- Pushes the index finger of a prosthetic hand closed: it joins a rocker in the palm to a drive pin beside the knuckle.
- Upper pin 2 mm, lower pin 2.5 mm, 25.4 mm apart.
- The pins aren't parallel. With the upper one square to the rod, the lower leans 5° along the rod and 4° across it. As the finger closes, both directions shift by 1.5° along the rod.
- The upper end runs in a slot 3.8 mm wide, the lower between cheeks 4.1 mm apart.
- With the finger shut, a spring of 2.65 mm radius lies beside the rod, its centre 3.7 mm below the upper pin and 3.95 mm to the palm side.
- With the finger half shut, a wall across the slot's back comes within 2.1 mm of the rod's centre line, 8.7 mm below the upper pin.
- With the finger open, the rocker's hub, of 3.2 mm radius, lies beside the rod, its centre 3.9 mm above the lower pin and 5.2 mm from the rod's centre line, on the palm side.
- Thrust: up to 240 N when the motor stalls.
- One per hand, 40 a year, no lubrication planned.

The spring settles the section. A hollow of 3 mm radius clears it and leaves the rod 2.65 mm wide there. In 3.04 mm sheet that is 8.1 mm², so 240 N gives 30 MPa, and the off-centre hollow adds about 25 MPa in bending. Printed plastic would break; stainless 304 has several times that in hand.

The outline is laser-cut from 3.04 mm sheet, which leaves 0.4 mm a side in the slot. The shank is waisted to 3.4 mm between round eyes.

Ball joints would deal with the leaning pins, but they don't fit a 3.8 mm slot. Instead each eye is drilled along the mean direction of its pin, so only about 0.75° of lean is left either way. The holes have 0.05 mm of play and 0.4 mm countersinks on both faces. The short land between them allows 1.3°. Both eyes are drilled in one jig, which fixes their spacing and angle.

The part in CadQuery (millimetres):

```python
"""Index rod. Of steel: its servo stalls, or is turned back, at 140 to 240 N in this rod."""

import math
import cadquery as cq

PIN = 2
STOUT = 2.5
PLAY = 0.25  # between printed faces
BAR_R, EYE_R = 1.7, 2.4  # half width and eye
LINK_T = 3.04  # this rod's sheet
ROD_PLAY, ROD_SINK = 0.05, 0.4  # the land between the countersinks lets this rod lean 1.3 degrees each way on its pins
ROD_TOP_R, ROD_RELIEF = 2.25, 3  # a rod's top eye, and the hollow that clears the knuckle spring when the finger is shut
FINGER_PITCH, MIDDLE_X = 21, 9
KNUCKLE_TRAVEL = 85
DRIVE_R, DRIVE_ANGLE = 5.4, 222  # drive pin in the knuckle discs, from +y toward +z
ARM_R, ARM_ANGLE, ARM_TRAVEL = 6.5, 214, 68  # the arms that push the rods
ROCKER_AT = (0, 1.7, 68.7)
ROCKER_ROD_X = 27.7


def polar(r, angle):
    return r * math.cos(math.radians(angle)), r * math.sin(math.radians(angle))


def point(place, *p):
    return cq.Vector(*(place * cq.Location(p)).toTuple()[0])


def x_way(place):
    return point(place, 1, 0, 0) - point(place, 0, 0, 0)


def hung(top, bottom, across):
    """The place of a rod whose origin is its top eye and whose other eye lies down its z axis."""
    up = (top - bottom).normalized()
    return cq.Location(cq.Plane(origin=top, xDir=across - up * across.dot(up), normal=up))


KNUCKLE = (
    cq.Location((MIDDLE_X + FINGER_PITCH, 1.5, 94))
    * cq.Location((0, 0, 0), (0, 1, 0), 5.3)
    * cq.Location((0, 0, 0), (0, 0, 1), 4)
)
PUSHER = cq.Location(ROCKER_AT) * cq.Location((ROCKER_ROD_X, 0, 0))


def rod_ends(shut=0):
    return (
        point(KNUCKLE, 0, *polar(DRIVE_R, DRIVE_ANGLE - shut * KNUCKLE_TRAVEL)),
        point(PUSHER, 0, *polar(ARM_R, ARM_ANGLE - shut * ARM_TRAVEL)),
    )


def rod_place(shut=0):
    return hung(*rod_ends(shut), x_way(KNUCKLE))


def outline(*wheels):
    """A wire drawn anticlockwise like a belt: (u, v, r) is the centre of an arc, hollow if r < 0."""
    normals = []
    for (u, v, r), (u2, v2, s) in zip(wheels, wheels[1:] + wheels[:1]):
        du, dv = u2 - u, v2 - v
        normals.append(math.degrees(math.atan2(dv, du) - math.acos((r - s) / math.hypot(du, dv))))
    arcs = []
    for k, (u, v, r) in enumerate(wheels):
        before, after = normals[k - 1], normals[k]
        turn = (after - before) % 360 - (360 if r < 0 else 0)
        offsets = [polar(r, before + turn * t) for t in (0, 0.5, 1)]
        arcs.append([(u + du, v + dv) for du, dv in offsets])
    belt = cq.Workplane("YZ").moveTo(*arcs[-1][2])
    for start, middle, end in arcs:
        belt = belt.lineTo(*start).threePointArc(middle, end)
    return belt.close()


def bore(start, along, depth, d, lead):
    """The cutter of a through hole with a lead-in chamfer at both ends."""
    r = d / 2
    cutter = (
        cq.Workplane("XZ")
        .polyline([(0, 0), (r + lead, 0), (r, lead), (r, depth - lead), (r + lead, depth), (0, depth)])
        .close()
        .revolve(360, (0, 0, 0), (0, 1, 0))
    )
    return cq.Workplane(obj=cutter.val().moved(cq.Location(cq.Plane(origin=start, normal=along))))


def rod_eyes():
    """Centre, axis and bore of both eyes. The knuckles are fanned, so each eye is drilled midway between its pin's open and shut direction."""
    opened, shut = (rod_place(k).inverse for k in (0, 1)) if not callable(cq.Location.inverse) else (rod_place(k).inverse() for k in (0, 1))
    return [
        (point(opened, *centre.toTuple()), (x_way(opened * pin) + x_way(shut * pin)).normalized(), d + ROD_PLAY)
        for centre, pin, d in zip(rod_ends(), (KNUCKLE, PUSHER), (PIN, STOUT))
    ]


def rod_foot_z():
    top, foot = rod_ends()
    return -(top - foot).Length


SHUT_KNUCKLE = polar(-DRIVE_R, DRIVE_ANGLE - KNUCKLE_TRAVEL)  # from a rod's top eye


def index_rod_outline():
    """Waisted, to pass the wall across the slot's back and the rocker's hub."""
    foot, waist = rod_foot_z(), BAR_R + ROD_RELIEF
    return outline(
        (0, 0, ROD_TOP_R),
        (-waist, -3, -ROD_RELIEF),
        (-waist, foot + 3.5, -ROD_RELIEF),
        (0, foot, EYE_R + 0.1),
        (waist, foot + 3.5, -ROD_RELIEF),
        (0, -7.5, BAR_R),
        (*SHUT_KNUCKLE, -ROD_RELIEF),
    )


result = index_rod_outline().extrude(LINK_T / 2, both=True)
for centre, along, d in rod_eyes():
    start = centre - along * (LINK_T / 2 + PLAY)
    result = result.cut(bore(start, along, LINK_T + 2 * PLAY, d, ROD_SINK + PLAY))
```
